This M5 bolt pulls the two halves of a vacuum clamp together. It swings on a pin in one half and drops into an open slot in the other. Distances run from the pin's centre.

- Pin: 3.9 mm, across a slot that is 5.9 mm wide at the pin and 5.5 mm at its mouth, 6 mm away. The middle of the slot's floor is 5.6 mm from the pin.
- The bolt must swing 90 degrees or more.
- The nut's bearing face is at 20.6 mm when the clamp is tight. To latch, it backs off to 36.2 mm and must still hold about 5 mm of thread.
- The nut's wings end 21.5 mm above that face, and the bolt shouldn't poke out past them when tight.
- Pull: up to 2,000 N.
- Room air, 150 °C bakes, frequent handling.

We need 50,000 a year.

Two distances settle the length. The nut at 36.2 mm needs about 5 mm of thread, so the bolt must reach past 41 mm. Tight, the wings end at 42.1 mm. I make it 41.5 mm.

Cold heading suits a bolt with a thick end at this volume. The blank gets a 9.5 mm ball, trimmed to two flats 5 mm apart, which fits the slot with about 0.3 mm a side at its tightest. The ball's 4.75 mm radius clears the slot's floor as it swings. A 4 mm hole is drilled through it for the pin.

The thread is rolled and starts 7.5 mm from the pin, short of the eye and well before the nut's last position. The plain neck is 4.38 mm, the rolling blank's size, which leaves room for nickel plating.

In hardened 23MnB4 the load is easy: 2,000 N on 14.2 mm² is 141 MPa, against 640 MPa yield at class 8.8.

CAD program (CadQuery, mm):

```python
"""Eye bolt. A ball end with two flats; the shank points along z, the eye's hole along y."""

import cadquery as cq

HOLE_D = 4
THREAD_D, PITCH, BOLT_L, THREAD_START, TIP_CHAMFER = 5, 0.8, 41.5, 7.5, 0.5
EYE_D, EYE_T = 9.5, 5  # between the cheeks
PLATE_ROOM = 0.1  # the thread is rolled to 6e, which leaves room for the nickel on bolt and nut
NECK_D = THREAD_D - 0.65 * PITCH - PLATE_ROOM

eye = (
    cq.Workplane("XY")
    .sphere(EYE_D / 2)
    .intersect(cq.Workplane("XY").box(2 * EYE_D, EYE_T, 2 * EYE_D))
)

shank = (
    cq.Workplane("XY")
    .circle(NECK_D / 2)
    .extrude(THREAD_START)
    .faces(">Z")
    .workplane()
    .circle(THREAD_D / 2)
    .extrude(BOLT_L - THREAD_START)
    .faces(">Z")
    .chamfer(TIP_CHAMFER)
)

hole = cq.Workplane("XZ").circle(HOLE_D / 2).extrude(EYE_T, both=True)

result = eye.union(shank).cut(hole)
```
